Removable grating under a floor robot's main brush. Datum: floor z 0, y 0 under the brush's axis, x 0 at mid-brush, y forward.
- Closes a floating frame whose flange lies at z 9, x -86 to 102, y -37 to 28. Left of the flange the brush's gear case hangs down to z 7.4 and out to x -98.5, and is covered too.
- The frame has four blocks to hold on to: x ±56, 7 mm wide, outer faces at y ±25, tops at z 19, with slots in the flange outside them.
- Brush: radius 19, axis at z 19, 168 long; it must reach the floor. Its blades and bristles stop at least 3 mm short of each end, and have 3 mm gaps at x ±28 for the wires.
- The brush's end cap has its underside at z 9 and ends at x 94.8. Nothing else holds it up: it must be kept from dropping and from sliding right. The frame's end wall is at x 100.3.
- Carries two 1.2 mm cross wires (x ±28, ends at y ±20), a 1.2 mm rubber lip at y -17.7, 165 long, and four felt glides, 8 x 6 x 1.5, at y -24.
- Rug edges 5 to 8 mm high must lift the frame, not stop it.
- Comes off by hand. 200,000 a year.

It is a flat frame, 1.8 mm thick at z 5, round an opening of 168 x 30.8 mm. Ribs of 1.4 mm stand up to the flange and stiffen it. From y 21 the front edge slopes up to z 8.5, so a rug edge pushes the floating frame upward.

Four latches grip the blocks. Their barbs slope both ways, so a pull releases them without a catch to find. Each bends about 0.65 mm over at least 10.5 mm at 1.3 mm thick, a strain of at most 1.2 %, which ABS stands repeatedly. A window beside each latch lets the mould form the barb without a slide. Two holes of 26 x 6.6 mm, with 2.2 mm of room behind the plate, give the fingernails a grip; a fingertip does not go in. Each rear latch lets go at about 5 N.

Two wedges rise between the end cap and the frame's wall. As the guard goes on they push the brush home over its last 3 mm, and then they keep it there. The first 2 of the 5.1 mm that it slides into its drive are left to the hand. The rib at x 91 holds the end cap up.

The lip's slot is 1 mm wide for 1.2 mm rubber, so it holds by its own squeeze. With a square edge, the rib round this slot would clear the brush by only 0.1 mm, and a brush slightly out of true would rub on it. So the rib's upper front edge has a bevel of 0.7 mm, which leaves 0.5 mm. The wires pass through 1.3 mm holes in small bosses, over which their ends are upset to hold them, and the felts lie in shallow pockets.

CAD program (build123d, mm):

```python
"""Roller guard."""

from build123d import *

THIN = 1.7
RIB = 1.4
DRAFT = 0.6
ROLLER_L = 168
HOOD_R, FLANGE_Z, GUARD_Z, FRAME_X, FRAME_Y = 21, 9, 5, (-86, 102), (-37, 28)
END_CAP_L, END_CAP_R = 10.8, 7.9
LATCH_X, LATCH_W, LATCH_Y, LATCH_Z, BARB = 56, 7, 25, 19, 0.8
GUARD_RAMP = (21, 8.5)  # where it starts, and its height at the front edge
WIRE_X = 28
WIRE_Y = 20
WIRE_D = 1.2
LIP_Y = -17.7
LIP_T = 1.2
WIRE_TOP = 8.7
FELTS, FELT_SIZE, FELT_Z = [(x, -24) for x in (-74, -27, 27, 74)], (8, 6, 1.5), 3.9
FINGER_HOLE, GUARD_SLITS = (38, 64, -34.6, -28), (-56, 0, 56)


def rect(x0, x1, y0, y1, r=0):
    with BuildSketch() as sketch:
        with Locations(((x0 + x1) / 2, (y0 + y1) / 2)):
            Rectangle(abs(x1 - x0), abs(y1 - y0))
        if r:
            fillet(sketch.vertices(), r)
    return sketch.sketch


def tile(at, w, h, r=0):
    return rect(at[0] - w / 2, at[0] + w / 2, at[1] - h / 2, at[1] + h / 2, r)


def discs(d, *places):
    with BuildSketch() as sketch:
        with Locations(*(places or [(0, 0)])):
            Circle(d / 2)
    return sketch.sketch


def outline(points, r=0):
    """A closed outline; a point given as a pair of points is an arc through the first to the second."""
    edges, here = [], points[0]
    for there in [*points[1:], points[0]]:
        if isinstance(there[0], tuple):
            edges.append(Edge.make_three_point_arc(here, *there))
            there = there[1]
        elif there != here:
            edges.append(Edge.make_line(here, there))
        here = there
    with BuildSketch() as sketch:
        add(Face(Wire(edges)))
        if r:
            fillet(sketch.vertices(), r)
    return sketch.sketch


def both(sketch):
    """A sketch and its mirror image across the centre line."""
    return [sketch, sketch.mirror(Plane.YZ)]


def prisms(sketches, z0, z1, draft=DRAFT, on=Plane.XY):
    """Sketches at z0 extruded to z1, narrowing by the draft."""
    solids = []
    for sketch in sketches if isinstance(sketches, list) else [sketches]:
        for face in sketch.faces():
            face = face if face.normal_at().Z > 0 else -face
            solid = extrude(face, amount=abs(z1 - z0), taper=draft, mode=Mode.PRIVATE).solid()
            solids.append(on.location * Pos(0, 0, z0) * (solid if z1 > z0 else solid.mirror(Plane.XY)))
    return solids


def pad(sketches, z0, z1, draft=DRAFT, on=Plane.XY):
    add(prisms(sketches, z0, z1, draft, on))


def pocket(sketches, z0, z1, draft=DRAFT, on=Plane.XY):
    add(prisms(sketches, z0, z1, draft, on), mode=Mode.SUBTRACT)


def trim(sketch, z0, z1, draft=DRAFT, on=Plane.XY):
    add(prisms(sketch, z0, z1, draft, on), mode=Mode.INTERSECT)


def plate(sketches, z0, z1, on=Plane.XY):
    pad(sketches, z0, z1, 0, on)


def pierce(sketches, z0, z1, on=Plane.XY):
    pocket(sketches, z0, z1, 0, on)


def grown(box, by, r=0):
    return rect(box[0] - by, box[1] + by, box[2] - by, box[3] + by, r)


def latch_plans(y0, y1, grow=0):
    return [rect(sx * LATCH_X - LATCH_W / 2 - grow, sx * LATCH_X + LATCH_W / 2 + grow, sy * y0, sy * y1) for sx in (1, -1) for sy in (1, -1)]


def guard_ramp(lift):
    """A line along the ramp at the guard's front edge, lifted by so much."""
    (start, height), end = GUARD_RAMP, FRAME_Y[1]
    return [(start, GUARD_Z + lift), (end, height + lift)]


top, (y0, y1), x = GUARD_Z + 1.8, FRAME_Y, FRAME_X[1]
wires = [(sx * WIRE_X, sy * WIRE_Y) for sx in (1, -1) for sy in (1, -1)]
with BuildPart() as guard:
    pad(rect(-x, x, y0, y1 + 2, 3), top, GUARD_Z, 20)
    # rim and ribs up to the frame's flange
    plate(rect(FRAME_X[0], x, y0, y1 + 5, 3) - rect(FRAME_X[0] + RIB, x - RIB, y0 + RIB, y1 + 9, 1.6), top, FLANGE_Z)
    plate([*(rect(FRAME_X[0], x - 1, s * (HOOD_R + 0.3), s * (HOOD_R + 1.7)) for s in (1, -1)), rect(91, 91 + RIB, -HOOD_R - 1, HOOD_R + 1)], top, FLANGE_Z)
    # two wedges behind the end cap push the roller home and keep it there
    end, wall = ROLLER_L / 2 + END_CAP_L + 0.15, x - THIN - 0.3
    for y in (END_CAP_R - THIN / 2, THIN / 2 - END_CAP_R):
        with BuildPart(mode=Mode.PRIVATE) as wedge:
            plate(outline([(end - 0.1, top), (x - 1, top), (x - 1, FLANGE_Z), (wall, FLANGE_Z), (wall - 0.2, FLANGE_Z + 8), (wall - 2, FLANGE_Z + 8), (end, FLANGE_Z + 4)]), -20, 20, Plane.XZ)
            trim(tile((x, y), 40, THIN), top, FLANGE_Z + 9)
        add(wedge.part)
    plate(discs(4, *wires), top, WIRE_TOP)
    # the rib round the lip's slot, bevelled by 0.7 to clear the brush
    plate(outline([(LIP_Y - 1.8, top), (LIP_Y + 1.6, top), (LIP_Y + 1.6, WIRE_TOP - 0.7), (LIP_Y + 0.9, WIRE_TOP), (LIP_Y - 1.8, WIRE_TOP)]), -ROLLER_L / 2, ROLLER_L / 2, Plane.YZ)
    # the front edge is a ramp, on which a threshold lifts the frame
    plate(outline([(GUARD_RAMP[0], top), (y1, top), (y1, FLANGE_Z), (LATCH_Y + 0.2, FLANGE_Z)]), -x, x, Plane.YZ)
    pierce(outline([*guard_ramp(0), (y1, FLANGE_Z), (y1 + 9, FLANGE_Z), (y1 + 9, GUARD_Z)]), -x - 1, x + 1, Plane.YZ)
    pierce(rect(-ROLLER_L / 2, ROLLER_L / 2, -15.4, 15.4, 1), GUARD_Z, FLANGE_Z)
    # finger holes, slits in the front lip, and seats of the felts
    pierce([*both(grown(FINGER_HOLE, 0, 1)), *(rect(at - 0.5, at + 0.5, 15, HOOD_R - 0.5) for at in GUARD_SLITS)], GUARD_Z, top)
    pierce([tile(at, FELT_SIZE[0] + 0.4, FELT_SIZE[1] + 0.4, 0.7) for at in FELTS], GUARD_Z, FELT_Z + FELT_SIZE[2])
    pierce(discs(WIRE_D + 0.1, *wires), GUARD_Z, FLANGE_Z)
    pierce(rect(1.5 - ROLLER_L / 2, ROLLER_L / 2 - 1.5, LIP_Y - (LIP_T - 0.2) / 2, LIP_Y + (LIP_T - 0.2) / 2), GUARD_Z, GUARD_Z + 2.6)
    # four latches, each beside a window for its core; their barbs slope both ways, so that the guard pulls off by hand
    y = LATCH_Y + 0.1
    for sx, sy in ((1, 1), (1, -1), (-1, 1), (-1, -1)):
        with BuildPart(mode=Mode.PRIVATE) as latch:
            root = FLANGE_Z if sy > 0 else top
            hook = [(y + 0.15, root), (y + 1.45, root), (y + 1.2, LATCH_Z + 3.3), (y + 0.3, LATCH_Z + 3.3), (y - BARB, LATCH_Z + BARB + 0.3), (y - BARB, LATCH_Z + BARB - 0.1), (y, LATCH_Z - 0.1)]
            plate(outline([(sy * u, z) for u, z in hook]), sx * LATCH_X - 6, sx * LATCH_X + 6, Plane.YZ)
            trim(tile((sx * LATCH_X, 0), LATCH_W, 80), top, LATCH_Z + 4)
        add(latch.part)
    pierce(latch_plans(LATCH_Y - 1.4, y + 0.15, 0.3), GUARD_Z, FLANGE_Z)

result = guard.part
```
